- Guards the sealed plug on the end of a camera head's tilt shaft and stops it from working loose.
- Datum: the tilt axis, at the arm's outer face.
- Socket flange on the shaft's end: 19 across, standing 0.7 out of the face.
- Plug: 16 across, reaching 27 out. Its outlet, 14 across, leaves upward, 18 out; a gland nut begins 23.5 above the axis.
- Arm: aluminium, 10 thick, flat for 44 before and behind the axis. A 4 mm slit at axis height runs from 26 in front to the rear edge. The jaw below it must stay free to clamp the shaft.
- The clamp screw's head, 30 behind the axis and 17 below it, must stay within reach.
- Knocks; 100 N of pull on the plug. Rain must not collect.
- 150 a year.

A block with one straight channel does the whole job, so I mill it from 6061 and paint it.

The channel is 20 wide, which clears the 19 mm flange, and 27.5 deep. That leaves the plug 0.5 mm of movement, too little to unplug. It is open at top and bottom: the outlet leaves upward and rain runs straight through.

The block stands 30 mm out, so 2.5 mm of metal closes the channel. A 100 N pull at mid-span stresses it to 100 × 20 / 4 / 42 = 12 MPa.

It reaches from 17 below the axis, where the clamp screw's head begins, to 23 above, 0.5 short of the gland nut.

Two M4 screws sit 20 to each side and 10 above the axis. Both are above the slit, so the cap never ties the clamping jaw. Their heads are sunk 22 mm, which lets short 16 mm screws hold it.

CAD program (CadQuery, mm):

```python
"""Cable cap. The origin lies on the tilt axis, 109 mm inside the arm's outer face; the cap stands out toward -x, y runs to the rear and z up."""

import cadquery as cq


def pair(x, y=0):
    return [(-x, y), (x, y)]


CLEAR = {3: 3.4, 4: 4.5, 5: 5.5, 6: 6.6, 8: 9}
ARM_X = 99
ARM_T = 10
CAP_W = 52
CAP_Z = (-17, 23)
CAP_H = 30
CAP_SCREWS = pair(20, 10)
CAP_CHANNEL = 20, 27.5  # the cap guards the cameras' sealed plug and keeps it in; rain runs through


def make_cable_cap():
    face, (width, depth) = -ARM_X - ARM_T, CAP_CHANNEL
    height = CAP_Z[1] - CAP_Z[0]
    cap = (
        cq.Workplane("YZ", origin=(face, 0, sum(CAP_Z) / 2))
        .rect(CAP_W, height)
        .extrude(-CAP_H)
        .edges("|X")
        .fillet(6)
    )
    channel = cq.Workplane(origin=(face - depth / 2, 0, sum(CAP_Z) / 2)).box(depth, width, height)
    outside = cq.Plane(origin=(face - CAP_H, 0, 0), xDir=(0, -1, 0), normal=(-1, 0, 0))
    return (
        cap.cut(channel)
        .copyWorkplane(cq.Workplane(outside))
        .pushPoints(CAP_SCREWS)
        .cboreHole(CLEAR[4], 2 * 4, CAP_H - 8, CAP_H)
    )


result = make_cable_cap()
```
